The cell bay of a toy kitten needs a cover that a child can't open without a tool and whose screw can't get lost. Take x left from the centreline, y back from the front axle and z up from the floor, in mm.

The opening in the belly is 19.1 wide in x and runs from y −1.1 to 11.1. The belly's underside is at z 10.2 behind y 3, and curves up in front, to z 11.0 in the middle of the opening's front edge and 11.6 at its corners. The cover follows it. Three cells, 11.6 across, lie along x at y 5, z 17.7. In front, the belly has two windows, 4.3 wide, centred at x −0.8 and 5.7, each with a ledge at z 12.5. Behind, at x −5, y 14.4, is an M1.6 thread, with a recess round it open to the bay. The screw's head is 3.2 across, and a 0.4 thick retaining washer lies above the cover at z 13.6.

Expect fingernails under every edge, and drops. 200,000 a year.

A flat lid would bend when a child pries at a corner, so I make the door a trough. It is 1.4 mm thick under the middle of the cells, and its front and rear edges rise to z 13.6. That makes the rear edge 3.4 mm deep, and the front one, where the belly curves up, 2.6 mm in the middle and 2.1 mm at the corners. The hollow between them follows the cells at 6.1 mm radius.

Two toes, 4 mm wide and 1 mm thick, reach 1.1 mm forward, 0.9 mm of it over the belly's ledges. The door tilts in on them and swings shut. As a pair they lie off centre, away from the screw, which shortens the overhang of the far corner.

The screw sits in a tab that widens toward its root, where the bending is greatest. Its head is sunk in a 3.5 mm well, and 1.8 mm of plastic lies between head and washer. ABS, injection moulded, with about 0.2 mm of gap all round.

CAD program (CadQuery, mm):

```python
"""Battery door. A trough with deep edges, held by two toes in front and the screw behind."""

import math
import cadquery as cq

BELOW = (0, 0, -1)
RIB = 1.0
WELL_D, WELL_BOSS_D = 3.5, 5.3  # wells for the screw heads
CHEST_SEAM = 18.5
BELLY_ROWS = [(CHEST_SEAM, 13.9, -8.4, 24, 4, 4.6, 3.6), (13.2, 13.75, -8, 23.7, 4, 3.9, 3.4), (10.8, 12.2, -2.4, 23.3, 6.3, 3.3, 4.4), (10.2, 9.2, 3, 22.6, 10, 3, 5)]
BELLY_Z = BELLY_ROWS[-1][0]
CELL_Y = 5
CELL_Z = 17.7
BAY_R = 6
BAY_HALF = 9.4
DOOR_SCREW, DOOR_TOP, DOOR_SEAT, DOOR_FLARE, TOES, TOE_WIDTH = (-5, 14.4), 13.6, 11.8, 15, (-0.8, 5.7), 4


def oval(depth, half, low, high, mid, n_low, n_high, start=17):
    """A full oval, widest at mid; it closes so many 32nds of a turn from its low end."""
    points = []
    for k in range(start, start + 32):
        c, s = math.sin(k * math.pi / 16), -math.cos(k * math.pi / 16)
        n, reach = (n_high, high - mid) if s > 0 else (n_low, mid - low)
        r = (abs(c) ** n + abs(s) ** n) ** (-1 / n)
        points.append(cq.Vector(half * r * c, mid + reach * r * s, depth))
    return cq.Wire.assembleEdges([cq.Edge.makeSpline(points, periodic=True, parameters=list(range(33)))])


def bezier(handles, steps=12):
    """Rows at even steps of the smooth curve that these rows pull."""
    n = len(handles) - 1
    weights = [[math.comb(n, k) * (i / steps) ** k * (1 - i / steps) ** (n - k) for k in range(n + 1)] for i in range(steps + 1)]
    return [[sum(w * v for w, v in zip(row, column)) for column in zip(*handles)] for row in weights]


def skin(rows):
    return cq.Workplane(obj=cq.Solid.makeLoft([oval(*row) for row in rows]))


def door_tab(top):
    """The tab for the door's screw; it widens toward its root."""
    r, flare = WELL_BOSS_D / 2, math.radians(DOOR_FLARE)
    root = [(s * (r * math.cos(flare) + run * math.sin(flare)), r * math.sin(flare) - run * math.cos(flare)) for s, run in ((1, 0), (-1, 0), (-1, 7), (1, 7))]
    plane = cq.Workplane("XY", origin=(*DOOR_SCREW, 8))
    return plane.circle(r).extrude(top - 8).union(plane.polyline(root).close().extrude(top - 8))


front = CELL_Y - BAY_R + 0.1
door = (
    cq.Workplane("YZ")
    .polyline([(front, 8), (2 * CELL_Y - front, 8), (2 * CELL_Y - front - 0.15, DOOR_TOP), (front, DOOR_TOP)])
    .close()
    .extrude(BAY_HALF, both=True)
    .union(door_tab(DOOR_TOP))
    .intersect(skin(bezier(BELLY_ROWS)))
    .cut(cq.Workplane("YZ", origin=(0, CELL_Y, CELL_Z)).circle(BAY_R + 0.1).extrude(15, both=True))
)
for x in TOES:
    toe = cq.Workplane("XY", origin=(x, front - 1.1, DOOR_TOP - RIB)).box(TOE_WIDTH, 1.6, RIB, centered=(True, False, False))
    door = door.union(toe)

screw_plane = cq.Plane(origin=(*DOOR_SCREW, BELLY_Z - 0.1), xDir=(1, 0, 0), normal=BELOW)
door = (
    door.copyWorkplane(cq.Workplane(screw_plane))
    .pushPoints([(0, 0)])
    .cboreHole(1.8, WELL_D, DOOR_SEAT - BELLY_Z + 0.1, 4)
)

result = door
```
